A volume knob on a pump's housing shifts 1.6 mm sideways to unlock and then slides along an upright slot; this part travels with it, makes it click at both ends of the shift with about 10 N, and keeps the unlocked knob from sinking with about 1 N of drag. Measured from the slot's centre and the knob's mid-height, the knob's cam has its crests 3.6 mm above and below, 6.8 mm to the left when locked and 5.2 mm when unlocked, falling 0.875 mm per mm to both sides; a stem 2.4 mm wide and 7 mm high passes through, from 2 mm left to 2 mm right over the shift. The slot is 4 mm wide in an oval housing with half axes of 26 and 28 mm, the latter at the slot; the knob's hollow leaves 14.6 mm of height and 7.9 mm left to 8.9 mm right, and a rib in it, right of the stem, bears down 1.7 mm above the housing. It is autoclaved at 121 °C; 8,000 a year.

Two springs are needed, one for the click and one for the drag, and one flat moulding can hold both. PP with 30% glass makes them stiff enough at this size.

For the click, two fingers, 1.3 mm thick and 1.6 mm deep, straddle the stem and carry noses 12.2 mm from their roots. The cam holds each 0.25 mm open at rest and 0.95 mm at its crest. The strain there is 3 × 1.3 × 0.95 / (2 × 12.2²) = 1.2%, and it lasts only for the click.

For the drag, two leaves, 1.2 mm wide and 1.0 mm thick, run along the top and bottom edges. Round pips on them are pressed about 0.25 mm by the housing. A heel on the far side gives the third point of contact, and the web between them lies under the knob's rib, which holds the runner down.

Lugs 3.8 mm wide on the leaves run in the slot, so the runner can't follow the knob sideways. It is 14.4 mm high, 0.1 mm clear at each end of the hollow.

The model, in FreeCAD:

```python
"""Detent runner. Two fingers click over the slider's cam. Two leaves rub on the housing, so that the unlocked slider stays put."""

import math

import FreeCAD as App
import Part
from FreeCAD import Vector

OVAL_Y = 28
SLOT_W = 4
RUNNER_H, RUNNER_Y, RUNNER_T, FINGER_Z, FINGER_T, FINGER_ROOT = 14.4, OVAL_Y + 0.1, 1.6, 3.7, 1.3, 6.2
CAM_X, CAM_H, CLICK, PRELOAD = -6, 7.2, 0.7, 0.25
LEAF_T, LEAF_W, LEAF_END, PIP_R = 1, 1.2, -3.2, 0.5  # each pip is sprung 0.25 against the housing
HEEL_X, HEEL_R, WEB_H = 7.1, 1.1, 4  # the runner stands on its two pips and a heel, held down at its web


def outline(plane, *points):
    """A closed outline on a plane; a third number rounds that corner, which must be square."""
    corners = [plane.multVec(Vector(p[0], p[1], 0)) for p in points]
    ends = []
    for i, p in enumerate(points):
        corner, r = corners[i], p[2] if len(p) == 3 else 0
        back = (corners[i - 1] - corner).normalize() * r
        ahead = (corners[(i + 1) % len(corners)] - corner).normalize() * r
        ends.append((corner + back, corner + (back + ahead) * (1 - math.sqrt(0.5)), corner + ahead))
    edges = []
    for i, (start, middle, end) in enumerate(ends):
        if len(points[i]) == 3:
            edges.append(Part.Arc(start, middle, end).toShape())
        edges.append(Part.LineSegment(end, ends[(i + 1) % len(ends)][0]).toShape())
    return Part.Face(Part.Wire(edges))


def both_sides(points):
    return [*points, *[(-u, *rest) for u, *rest in reversed(points)]]


def front(y):
    """The upright plane that lies y before the housing's axis."""
    return App.Placement(Vector(0, -y, 0), App.Rotation(Vector(1, 0, 0), 90))


def level(z):
    """The flat plane at height z."""
    return App.Placement(Vector(0, 0, z), App.Rotation())


top, spine, leaf_z = RUNNER_H / 2, FINGER_ROOT + 2.4, (RUNNER_H - LEAF_W) / 2
half = [(FINGER_ROOT, FINGER_Z, 0.4), (CAM_X + 1, FINGER_Z), (CAM_X, CAM_H / 2 - CLICK - PRELOAD), (CAM_X - 1, FINGER_Z), (CAM_X - 1, FINGER_Z + FINGER_T),
        (FINGER_ROOT, FINGER_Z + FINGER_T, 0.4), (FINGER_ROOT, top - LEAF_W, 0.4), (LEAF_END, top - LEAF_W), (LEAF_END, top), (spine, top, 1.5)]
web = [(SLOT_W / 2 + 0.3, WEB_H / 2), (FINGER_ROOT, WEB_H / 2, 0.4)]
profile = outline(front(RUNNER_Y), *web, *half, *[(x, -z, *r) for x, z, *r in reversed(web + half)])
runner = profile.extrude(Vector(0, -RUNNER_T, 0))
runner = runner.fuse(Part.makeSphere(HEEL_R, Vector(HEEL_X, -RUNNER_Y, 0)))
for side in (1, -1):
    relief = [(LEAF_END, LEAF_T), (FINGER_ROOT, LEAF_T), (FINGER_ROOT + 0.9, RUNNER_T), (LEAF_END, RUNNER_T)]
    relief_w = LEAF_W + 0.9
    relief_face = outline(level(side * leaf_z - relief_w / 2), *[(x, -RUNNER_Y - t) for x, t in relief])
    runner = runner.cut(relief_face.extrude(Vector(0, 0, relief_w)))
    lug = both_sides([(SLOT_W / 2 - 0.1, -RUNNER_Y), (SLOT_W / 2 - 0.3, 2 - RUNNER_Y)])  # in the slot
    lug_face = outline(level(side * leaf_z - LEAF_W / 2), *lug)
    runner = runner.fuse(lug_face.extrude(Vector(0, 0, LEAF_W)))
    runner = runner.fuse(Part.makeSphere(PIP_R, Vector(LEAF_END + LEAF_W / 2, -RUNNER_Y, side * leaf_z)))

result = runner.removeSplitter()
Part.show(result)
```
